Inside a robot's elbow is an aluminium channel, open at the top. Your part stands across it and holds the reducer that rolls the forearm.

All from the roll axis, in mm, y up:
- Floor seat at y = -76. M5 screws come up at x = -35, 0 and 35, and 5 mm pins at ±17.
- Side walls 130.1 apart, up to y = 37. Each has an upright slot, 9.8 wide and 2 deep.
- Reducer in front: 128 across, pilot 108, eight M5 threads on a 117 circle, the first at 22.5°.
- Coupling guard behind: two M4 screws on a 120 circle, left and right.
- Two 6 mm cables pass at (-51, -58), in a grommet for a 22 hole.

The reducer's peak torque is 260 N m; the forearm also presses on it sideways with about 2.8 kN. 24 a year.

The reducer must stand square and central, so its 108 mm seat and the plate's outline are milled in one set-up, on a laser-cut blank of 6061. At 9.53 mm thick, the plate slides into the 9.8 mm slots with 0.3 mm to spare.

Each side edge enters its slot by 1.7 of the 2 mm, so the walls steady the plate without squeezing it. The sole rests on the middle 104 mm and rises by 3 mm toward both ends, so the seat alone sets its height.

Three M5 threads, 12.5 mm deep, hold the foot; two pressed pins place it. The middle thread's drilling ends 7 mm short of the reducer's seat.

The top rises to y = 70, to cover the reducer's rim, with its corners cut off, since nothing bears there. The cable hole keeps nearly 5 mm of metal to the side edge.

The model, in CadQuery:

```python
"""Reducer wall."""

import cadquery as cq

ROLL_HEIGHT = 225  # roll axis above the elbow
PLATE = 9.53
NIP = 0.02  # taken off a bore that a bearing or dowel is pressed into
LEAD = 0.5  # lead-in chamfer
PITCH = {3: 0.5, 4: 0.7, 5: 0.8, 6: 1, 8: 1.25}
CORE = {3: 2.5, 4: 3.3, 5: 4.2, 6: 5, 8: 6.8}
CLEAR = {3: 3.4, 4: 4.5, 5: 5.5, 6: 6.6, 8: 9}
CHANNEL_W = 146
CHANNEL_LOW = 140
CHANNEL_H = 122
CHANNEL_T = 7.94
DADO, DADO_PLAY = 2, 0.3  # slots for the cross plates, with room for the welds' pull
CROSS_TOP, CROSS_FLAT = 70, 76
CROSS_FEET, CROSS_DOWELS, CROSS_SOLE = (-35, 0, 35), (-17, 17), 104
SEAT_DEPTH = 0.5
LOOM_Y, LOOM_Z, LOOM_HOLE = 51, -58, 22  # cable way through the bulkheads
HOOD_PCD = 120
ROLL_GEAR = dict(pilot=108, pcd=117)
FLOOR_W = CHANNEL_W - 2 * CHANNEL_T
CROSS_LOW = CHANNEL_LOW + PLATE - SEAT_DEPTH - ROLL_HEIGHT

CROSS_DOWEL_D = 5
CROSS_DOWEL_DEPTH = 9


def cross_plate(flat):
    """A plate across the channel about the roll axis; z = PLATE is its front."""
    half, rim = FLOOR_W / 2 + DADO - DADO_PLAY, CHANNEL_LOW + CHANNEL_H - ROLL_HEIGHT
    top = [(half, rim), (flat / 2, CROSS_TOP), (-flat / 2, CROSS_TOP), (-half, rim)]
    feet = [(x, 0) for x in CROSS_FEET]
    dowels = [(x, 0) for x in CROSS_DOWELS]
    return (
        cq.Workplane("XY")
        .polyline([(-half, CROSS_LOW + 3), (-CROSS_SOLE / 2, CROSS_LOW), (CROSS_SOLE / 2, CROSS_LOW), (half, CROSS_LOW + 3), *top])
        .close()
        .extrude(PLATE)
        # blind threads in the sole, drilled three pitches deeper
        .copyWorkplane(cq.Workplane("XZ", origin=(0, CROSS_LOW, PLATE / 2)))
        .pushPoints(feet)
        .hole(5, 12.5)
        .pushPoints(feet)
        .hole(CORE[5], 12.5 + 3 * PITCH[5])
        .pushPoints(dowels)
        .hole(CROSS_DOWEL_D - NIP, CROSS_DOWEL_DEPTH)
        .copyWorkplane(cq.Workplane("XY", origin=(0, 0, PLATE)))
        .pushPoints([(-LOOM_Y, LOOM_Z)])
        .hole(LOOM_HOLE)
    )


plate = (
    cross_plate(CROSS_FLAT)
    .copyWorkplane(cq.Workplane("XY", origin=(0, 0, PLATE)))
    .pushPoints([(0, 0)])
    .hole(ROLL_GEAR["pilot"])
    .faces(">Z")
    .edges("%CIRCLE")
    .edges(cq.selectors.RadiusNthSelector(-1))
    .chamfer(LEAD)
    .copyWorkplane(cq.Workplane("XY", origin=(0, 0, PLATE)))
    .polarArray(ROLL_GEAR["pcd"] / 2, 22.5, 360, 8)
    .hole(CLEAR[5])
    .pushPoints([(-HOOD_PCD / 2, 0), (HOOD_PCD / 2, 0)])
    .hole(4)
)

result = plate
```
